Datum: a lighter's pivot axis, x towards the thumb, z up.
- Pressed 4.5 mm straight down, it must turn two pinions and take the thumb's load.
- Pinions: module 0.5, 11 teeth, 20 degrees, profile shift 0.3; they lie 2.55 to 4.45 mm either side of the mid-plane.
- Stem at x = 15, with a flat head 7 x 4.7 mm whose top is at z = 4.2.
- A snuffer 6.4 mm wide turns on the mid-plane, and its hood sweeps as far as x = 6.2; two posts have inner faces 9 mm apart.
- Below: a bracket base at z = -5.9 reaching to x = 5.8, with R0.75 corners at the posts, and a 4.5 mm guide round the stem up to z = -2.6.
- The tank ends at x = 25.7.
- Thumb force: 60 N at worst; visible and handled.
- 200,000 a year.

One pressing does both jobs: a channel of 0.7 mm C260 brass with a raised thumb pad, whose side walls run forward as arms and carry the racks. The teeth are cut from the side against an anvil, with no anneal, so the worked brass stays hard.

The arms stand 6.8 mm apart inside and 8.2 mm over all. That leaves 0.2 mm beside the snuffer and 0.4 mm to each post. After 4.5 mm of travel the pinions mesh with what was 4.5 mm above the pivot, so each arm rises in a hump to z = 5.8 to keep teeth there. The lower edge is at z = -1.1 and stops about 0.2 mm clear of the bracket's corners.

The pad's underside is flat at z = 4.2 for soldering the stem's head. The lever ends at x = 21.3, inside the tank's end, with R2.6 corners for the thumb.

CAD program (FreeCAD, mm):

```python
"""Thumb lever."""

import FreeCAD as App
import Part
from FreeCAD import Vector
from math import pi, radians, sqrt, tan

DEPTH = 13.5
MODULE = 0.5
TEETH = 11
SHIFT = 0.3
PRESSURE = 20
RACK_GAPS = 4
PITCH, PITCH_R = pi * MODULE, MODULE * TEETH / 2
RACK_X = PITCH_R + SHIFT * MODULE
NOSE_R = 3.2
LEVER_END, LEVER_LOW, LEVER_TOP, LEVER_R, LEVER_EDGE = 21.3, -1.1, 3.8, 2.6, 0.35
HUMP_X, HUMP_Z, HUMP_R = 3.9, 5.8, 4.8
PAD_X, PAD_TOP, PAD_IN = 6.7, 4.9, 0.7
LEVER_T, ARM_PLAY, LIP_W = 0.7, 0.2, 4.4
WEB_X = HUMP_X + sqrt(HUMP_R**2 - (LEVER_TOP - HUMP_Z + HUMP_R) ** 2)  # the humps are cut free of the roof, which begins at their foot
LEVER_Y = NOSE_R + ARM_PLAY


def lever_form(inset):
    """The channel with its raised pad: its outside (inset 0) or inside (inset LEVER_T)."""
    blocks = []
    for step, top in ((inset, LEVER_TOP), (inset + PAD_IN, PAD_TOP)):
        end, side, roof = LEVER_END - step, LEVER_Y + LEVER_T - step, top - inset
        block = Part.makeBox(
            end - WEB_X, 2 * side, roof - LEVER_LOW, Vector(WEB_X, -side, LEVER_LOW)
        )
        corners = [
            e for e in block.Edges
            if e.CenterOfMass.x > end - 0.01 and abs(e.CenterOfMass.y) > side - 0.01
        ]
        block = block.makeFillet(LEVER_R - step, corners)
        rim = [
            e for e in block.Edges
            if e.CenterOfMass.z > roof - 0.01 and e.CenterOfMass.x > WEB_X + 0.01
        ]
        blocks.append(block.makeFillet(LEVER_EDGE, rim))
    return blocks[0].fuse(blocks[1]).removeSplitter()


def lever_front(front=RACK_X - MODULE, low=LEVER_LOW):
    """Both arms, and the pad's lip between their humps."""
    # Each wall runs on ahead of the roof and rises in a hump, which lengthens its rack.
    hump_front = HUMP_Z - HUMP_R + sqrt(HUMP_R**2 - (front - HUMP_X) ** 2)
    hump_start = Vector(WEB_X, -LEVER_Y, LEVER_TOP)
    hump_top = Vector(HUMP_X, -LEVER_Y, HUMP_Z)
    hump_end = Vector(front, -LEVER_Y, hump_front)
    front_low = Vector(front, -LEVER_Y, low)
    web_low = Vector(WEB_X, -LEVER_Y, low)
    outline = Part.Wire([
        Part.LineSegment(front_low, web_low).toShape(),
        Part.LineSegment(web_low, hump_start).toShape(),
        Part.Arc(hump_start, hump_top, hump_end).toShape(),
        Part.LineSegment(hump_end, front_low).toShape(),
    ])
    arm = Part.Face(outline).extrude(Vector(0, -LEVER_T, 0))
    lip = Part.makeBox(
        WEB_X - PAD_X, LIP_W, LEVER_T, Vector(PAD_X, -LIP_W / 2, PAD_TOP - LEVER_T)
    )
    return [arm, arm.mirror(Vector(0, 0, 0), Vector(0, 1, 0)), lip]


def rack_gaps():
    """The gaps between a rack's teeth."""
    tip, root, flank = RACK_X - MODULE, RACK_X + 1.25 * MODULE, tan(radians(PRESSURE))
    mouth, floor = PITCH / 4 + MODULE * flank, PITCH / 4 - 1.25 * MODULE * flank
    points = [(tip, -mouth), (root, -floor), (root, floor), (tip, mouth), (tip, -mouth)]
    gaps = []
    for k in range(-1, RACK_GAPS):  # the gap below the pivot gives the lowest tooth its flank
        outline = Part.makePolygon([Vector(x, -DEPTH, z + k * PITCH) for x, z in points])
        gaps.append(Part.Face(outline).extrude(Vector(0, 2 * DEPTH, 0)))
    return Part.makeCompound(gaps)


lever = (
    lever_form(0)
    .cut(lever_form(LEVER_T))
    .multiFuse(lever_front())
    .removeSplitter()
    .cut(rack_gaps())
    .removeSplitter()
)

result = lever
Part.show(result)
```
